This is the fixed half of a knife switch in a toy's battery holder, 30,000 a year, and it must grip a blade that a child swings down from above. An eyelet with a 2.5 mm tube clamps it 0.7 mm off the end wall, under a coil spring 7.9 mm across; from that eyelet's axis the floor is 7.2 mm below, the blade's pivot is 14.5 mm to one side at the same height, and the longest cell ends 3.7 mm from the wall. The shut blade, 3.5 x 0.5 mm, lies against the wall and, 5.85 mm from the eyelet, is centred 3.0 mm above its axis, where a 0.3 mm dimple on its inner face should click home; the contact should press with at least 1 N and carry 2.2 A.

The piece has to be a spring and a conductor at once, so I stamp it from 0.5 mm phosphor bronze and plate it with nickel.

An 8 mm eye lies under the coil spring. From it a foot runs down and across, then a finger 2.3 mm wide rises between 4.7 and 7.0 mm from the axis, 0.7 mm clear of the spring's coils. The way round by the foot makes the finger longer and softer than a tab straight from the eye.

The foot ends 0.1 mm above the floor, so the contact can't turn on its eyelet when the blade drags on it.

At the top the finger bends 30 degrees towards the wall and 65 degrees back. The V presses on the blade just above the dimple and holds it shut; the lip above leads the blade in. Free, the V stands 0.4 mm into the blade's place. I expect about 1.5 N from that, to be tested.

The model, in CadQuery:

```python
"""Switch contact. The finger ends in a V towards the end wall. Its lip leads the blade in behind it, and it clicks over the blade's dimple.
It is drawn free, 0.4 into the shut blade, on which it presses with about 1.5 N.
The origin is on the eyelet's axis, on the contact's back, 0.7 off the end wall; X points to the blade's pivot, Y up and Z away from the wall."""

from math import cos, radians, sin
import cadquery as cq

PAD_D = 4.6
EYELET_HOLE = 2.6
CONTACT_T = 0.5
CONTACT_EYE_D, CONTACT_FOOT, FINGER_X = 8, (-7.1, -4.8), (4.7, 7)       # the finger stands between the bays
FINGER_ROOT, FINGER_R = -4.2, 1
FINGER_LEGS, FINGER_BENDS = (6.7, 0.6, 1), (-30, 65)      # arm, flank and lip, and the bends between them


def contact_flat():
    """What stays flat of the switch contact: the eye, and the foot that the floor keeps from turning."""
    foot = (
        cq.Workplane("XY")
        .polyline([(PAD_D / 2, 0), (PAD_D / 2, CONTACT_FOOT[1]), (FINGER_X[0], CONTACT_FOOT[1]), (FINGER_X[0], FINGER_ROOT), (FINGER_X[1], FINGER_ROOT),
                   (FINGER_X[1], CONTACT_FOOT[0]), (-PAD_D / 2, CONTACT_FOOT[0]), (-PAD_D / 2, 0)])
        .close()
        .extrude(CONTACT_T)
        .edges("|Z")
        .filter(lambda e: e.Center().y < FINGER_ROOT - 0.1)
        .fillet(0.4)
    )
    return (
        cq.Workplane("XY")
        .circle(CONTACT_EYE_D / 2)
        .extrude(CONTACT_T)
        .union(foot)
        .faces(">Z")
        .workplane(origin=(0, 0, 0))
        .hole(EYELET_HOLE)
    )


middle = sum(FINGER_X) / 2
bend_r = FINGER_R + CONTACT_T / 2

course = cq.Workplane("YZ", origin=(middle, 0, 0)).moveTo(FINGER_ROOT, CONTACT_T / 2)
heading = 0
for leg, bend in zip(FINGER_LEGS, (*FINGER_BENDS, 0)):
    course = course.polarLine(leg, heading)
    if bend:
        chord = 2 * bend_r * sin(radians(abs(bend) / 2))
        direction = radians(heading + bend / 2)
        course = course.tangentArcPoint((chord * cos(direction), chord * sin(direction)), relative=True)
    heading += bend

finger = (
    cq.Workplane("XZ", origin=(middle, FINGER_ROOT, CONTACT_T / 2))
    .rect(FINGER_X[1] - FINGER_X[0], CONTACT_T)
    .sweep(course.wire())
)

result = contact_flat().union(finger)
```
